A sewer crawler raises its camera head on two parallel arms; this is the front one, which swings 80° forward from upright. From the lower pivot, the upper one is 278 mm above. At both, it turns on 10 mm shoulder screws in flanged bushes 12 mm outside, beside plates whose outer faces are 64 mm apart. The head's cable runs inside the arm. A 40 mm ram stands behind it, on a pin 43 mm behind the lower pivot, and its lower end must fit between the arm's flanks as the arm folds. A rubbing block on each flank needs M4 threads 89 mm up, 9 ahead and 19 behind the pivot line. A 44 mm wide splash wall stands 16 mm ahead of the lower pivot and rises to 8 mm below it. When a rope lifts the crawler by its head, arms upright, this arm carries up to 600 N lengthwise. It gets wet and dirty. Forty a year.

Strength is easily had here: 300 N on each side presses a 12 mm bush seat in 4 mm sheet with about 6 MPa. What counts is that the head doesn't sway and that ram and cable are sheltered. A channel open to the rear does both, so I laser-cut 5052-H32 sheet and bend it twice, with 5 mm inner radii that this alloy takes without cracking.

The flanges are 66.4 mm apart inside. That leaves 1.2 mm to the plates on each side, for the bush's 1 mm flange and a little play. They are up to 65 mm deep.

The web starts 14 mm above the lower pivot. Folded to 80°, its lower edge then passes 2.6 mm ahead of the splash wall. Below that only the two flanges go on, as rounded ears round the pivot.

Bending shifts holes slightly, so the bush seats are reamed in line afterwards.

The model, in build123d:

```python
"""Front arm, upright. The origin lies on the lower pivot's axis, midway between the flanges; x points to the rear, y up.
FRONT_FOOT, GUARD_Y and GUARD_Z are places on the whole crawler; only their differences count here."""

from math import dist, radians, tan
from build123d import *

ARM_L = 278
FRONT_FOOT = (47, 458)
ARM_X = 37.2
ARM_T = 4
ARM_BEND = 5
FRONT_WEB, FRONT_DEPTH, FRONT_SPAN, FRONT_EAR = 32, 65, (14, ARM_L + 10), 20
BUSH_D = 12
GUARD_Z = 547
GUARD_Y = (38, 66)
X = Vector(1, 0, 0)
Z = Vector(0, 0, 1)


def frame(origin, z=Z, x=None):
    """A place whose z axis points along z."""
    return Location(Plane(origin, x_dir=x, z_dir=z))


def spots(place, points):
    return [place * Pos(*p) for p in points]


def level(z, way=1):
    """A face at height z that looks up, or down; x and y keep their sense in spots of symmetric patterns."""
    return frame((0, 0, z), Z * way, X)


def outline(*corners):
    """A polygon; a third number rounds that corner."""
    with BuildSketch() as sketch:
        Polygon(*[c[:2] for c in corners], align=None)
        for c in corners:
            if len(c) > 2:
                fillet(sketch.vertices().sort_by_distance((c[0], c[1], 0))[0], c[2])
    return sketch.sketch


def half_section(*corners):
    """The section of a turned piece as (radius, z); a third number chamfers that corner."""
    points = []
    for before, c, after in zip(corners[-1:] + corners[:-1], corners, corners[1:] + corners[:1]):
        towards = lambda p: tuple(u + (v - u) * c[2] / dist(c[:2], p[:2]) for u, v in zip(c[:2], p[:2]))
        points += [towards(before), towards(after)] if len(c) > 2 else [c]
    return Plane.XZ * outline(*points)


def sink(places, *corners):
    """Cuts a round tool, given by its half section, down from each place."""
    tool = Solid.revolve(half_section((0, 2), (corners[0][0], 2), *corners).face(), 360, Axis.Z)
    add([place * tool for place in places], mode=Mode.SUBTRACT)


def point_of(d):
    return d / 2 / tan(radians(59))


def drill(places, d, depth, blind=False):
    sink(places, (d / 2, -depth), (0, -depth - blind * point_of(d)))


FRONT_SIDE = [(-19, FRONT_SPAN[0], 2), (-19, -FRONT_EAR, 18), (16, -FRONT_EAR, 16), (FRONT_DEPTH - FRONT_WEB, 12, 20), (FRONT_DEPTH - FRONT_WEB, ARM_L + FRONT_EAR, 24),
              (-19, ARM_L + FRONT_EAR, 7), (-19, FRONT_SPAN[1], 2)]
RUB_HOLES = [(y - FRONT_FOOT[0], GUARD_Z - FRONT_FOOT[1]) for y in GUARD_Y]
web = FRONT_WEB
depth = FRONT_DEPTH
side = FRONT_SIDE
pivots = [([(0, 0), (0, ARM_L)], BUSH_D), (RUB_HOLES, 4)]

with BuildPart() as part:
    with BuildSketch(Plane.XZ):
        add(outline((-web, -ARM_X, ARM_BEND + ARM_T), (depth - web, -ARM_X), (depth - web, ARM_T - ARM_X), (ARM_T - web, ARM_T - ARM_X, ARM_BEND),
                    (ARM_T - web, ARM_X - ARM_T, ARM_BEND), (depth - web, ARM_X - ARM_T), (depth - web, ARM_X), (-web, ARM_X, ARM_BEND + ARM_T)))
    extrude(amount=2 * ARM_L, both=True)
    extrude(outline((-web - 1, side[0][1]), *side, (-web - 1, side[-1][1])), ARM_X + 1, both=True, mode=Mode.INTERSECT)
    for points, d in pivots:
        drill(spots(level(ARM_X), points), d, 2 * ARM_X)

result = part.part
```
